The first gear of a model-aircraft servo sits on the motor's plain 1 mm shaft, which projects 2.6 mm from the can; the lowest 1 mm lies inside a wall. The motor goes in with the gear on, through a 4.04 mm hole in that wall, which the motor's 0.9 mm high boss then fills. The gear drives a 32-tooth wheel of module 0.3, 20 degrees and -0.55 profile shift, 5.85 mm away, whose teeth lie 1.15 to 1.95 mm from the can. Expect 1.5 mN m at a stall, about 25,000 rpm on a full battery, frequent reversals and grease, at 100,000 a year.

Centre distance and wheel fix 7 teeth: 2 x 5.85 / 0.3 = 39, less 32. So few teeth would be badly undercut, so I shift them by +0.55 to match the wheel, and shorten the addendum to 0.85 modules against pointed tips.

The root circle is 1.68 mm. Over a 0.98 mm bore that leaves a rim of only 0.35 mm, stretched by the press fit, so I use 42CrMo4 steel, turned from bar and hobbed.

The shaft is plain, so the press fit alone carries the torque: 1.5 mN m / 0.5 mm = 3 N of friction. I make the pinion 1.6 mm long, the whole free shaft and twice the wheel's width, for more grip. A 0.1 mm chamfer starts the bore on the shaft.

The model, in build123d:

```python
"""Motor pinion. z = 0 is its lower end, 1 mm from the motor's can."""

import math
from collections import namedtuple
from build123d import *

DECK = 17  # top of the wall that the motor's shaft passes, as a height in the servo
LEAD_IN = 0.2
MODULE = 0.3
PAIR_TEETH, BACKLASH = 39, 0.015
MOTOR_BACKLASH = 0.035  # on wheel 1: the glued motor cannot give way in its mesh
Gear = namedtuple("Gear", "teeth shift addendum angle backlash", defaults=[BACKLASH])
PINIONS = [Gear(7, 0.55, 0.85, 20), Gear(7, 0.55, 0.85, 20), Gear(9, 0.55, 0.85, 20), Gear(9, 0.3, 0.9, 25)]  # motor, gears 1 to 3
WHEELS = {n: Gear(PAIR_TEETH - driver.teeth, -driver.shift, 1, driver.angle) for n, driver in enumerate(PINIONS, 1)}  # 4 is the output
WHEELS[1] = WHEELS[1]._replace(backlash=MOTOR_BACKLASH)
WHEEL_T = {1: 0.8, 2: 1, 3: 1.5, 4: 3.6}
WHEEL_BORE = {1: 2.5, 2: 3, 3: 3}  # reamed round; the lands of the pinion's stub teeth grip it
SPIGOT_PRESS = {1: 0.02, 2: 0.03, 3: 0.03}  # less on the brass pinion, whose bore would close
RUNNING, BREAK = 0.03, 0.1
PIN_D = 1
POT_BORE = 1.5  # of all that the potentiometer's shaft passes: its bush, pinion 2 and the output
PINION_BORE = {1: PIN_D + RUNNING, 2: POT_BORE, 3: PIN_D + RUNNING}
PAD_H, WHEEL_GAP, END_PLAY, PLAY = 0.15, 0.4, 0.1, 0.05  # the wheels' faces stay apart through all of the end play
THRUST_D, THRUST_H = {1: 1.6, 2: 2.2, 3: 2}, 0.15  # plain collar on top of pinions 1 to 3, so that no tooth ends rub; the motor's has none
WHEEL_Z = {n: DECK + PAD_H + sum(WHEEL_T[k] + WHEEL_GAP for k in range(1, n)) for n in WHEELS}
GEAR_TOP = WHEEL_Z[4] + WHEEL_T[4]
PINION_L = {1: WHEEL_Z[3] - PLAY - WHEEL_Z[1], 2: WHEEL_Z[4] - END_PLAY - WHEEL_Z[2], 3: GEAR_TOP + THRUST_H - WHEEL_Z[3]}
MOTOR_PINION_L, MOTOR_PINION_PRESS = 1.6, 0.02  # pressed on until the ram meets the shaft's end
MOTOR_SHAFT = 1


def level(z):
    return Plane.XY.offset(z)


def tip_d(gear):
    return MODULE * (gear.teeth + 2 * gear.addendum + 2 * gear.shift)


def root_d(gear):
    return MODULE * (gear.teeth - 2.5 + 2 * gear.shift)


def polar(r, angle):
    return r * math.cos(angle), r * math.sin(angle)


def half_tooth(gear, r):
    """The angle from a tooth's middle to its involute flank at radius r."""
    angle, pitch_r = math.radians(gear.angle), MODULE * gear.teeth / 2
    thickness = MODULE * (math.pi / 2 + 2 * gear.shift * math.tan(angle)) - gear.backlash
    roll = math.acos(min(pitch_r * math.cos(angle) / r, 1))
    return thickness / (2 * pitch_r) + math.tan(angle) - angle - math.tan(roll) + roll


def gear_outline(gear, z=0):
    """Involute teeth, the first on +x."""
    tip_r, root_r = tip_d(gear) / 2, root_d(gear) / 2
    start_r = max(MODULE * gear.teeth / 2 * math.cos(math.radians(gear.angle)), root_r)
    radii = [start_r + (tip_r - start_r) * (k / 5) ** 1.5 for k in range(6)]
    flanks = [[polar(r, side * half_tooth(gear, r)) for r in radii] for side in (1, -1)]
    with BuildSketch() as tooth:
        with BuildLine():
            for flank in flanks:
                Line((0, 0), flank[0])
                Spline(flank)
            ThreePointArc(flanks[0][-1], (tip_r, 0), flanks[1][-1])
        make_face()
    with BuildSketch(level(z)) as outline:
        Circle(root_r)
        with PolarLocations(0, gear.teeth):
            add(tooth.sketch)
    return outline.sketch


def pinion_sizes(n):
    """Length, bore and outside of the turned blank, as (radius, z) from the lower end; 0 is the motor's."""
    tip_r = tip_d(PINIONS[n]) / 2
    if n == 0:
        return MOTOR_PINION_L, MOTOR_SHAFT - MOTOR_PINION_PRESS, [(tip_r - BREAK, 0), (tip_r, BREAK), (tip_r, MOTOR_PINION_L)]
    spigot_r, teeth_top = (WHEEL_BORE[n] + SPIGOT_PRESS[n]) / 2, PINION_L[n] - THRUST_H
    return PINION_L[n], PINION_BORE[n], [(spigot_r - BREAK, 0), (spigot_r, LEAD_IN), (spigot_r, WHEEL_T[n]), (tip_r, WHEEL_T[n]),
                                         (tip_r, teeth_top), (THRUST_D[n] / 2, teeth_top), (THRUST_D[n] / 2, PINION_L[n])]


n = 0

length, bore, outside = pinion_sizes(n)
with BuildPart() as gear:
    with BuildSketch(Plane.XZ):
        Polygon((bore / 2, length), (bore / 2, BREAK), (bore / 2 + BREAK, 0), *outside, align=None)
    revolve(axis=Axis.Z)
    extrude(gear_outline(PINIONS[n]), length, mode=Mode.INTERSECT)

result = gear.part
```
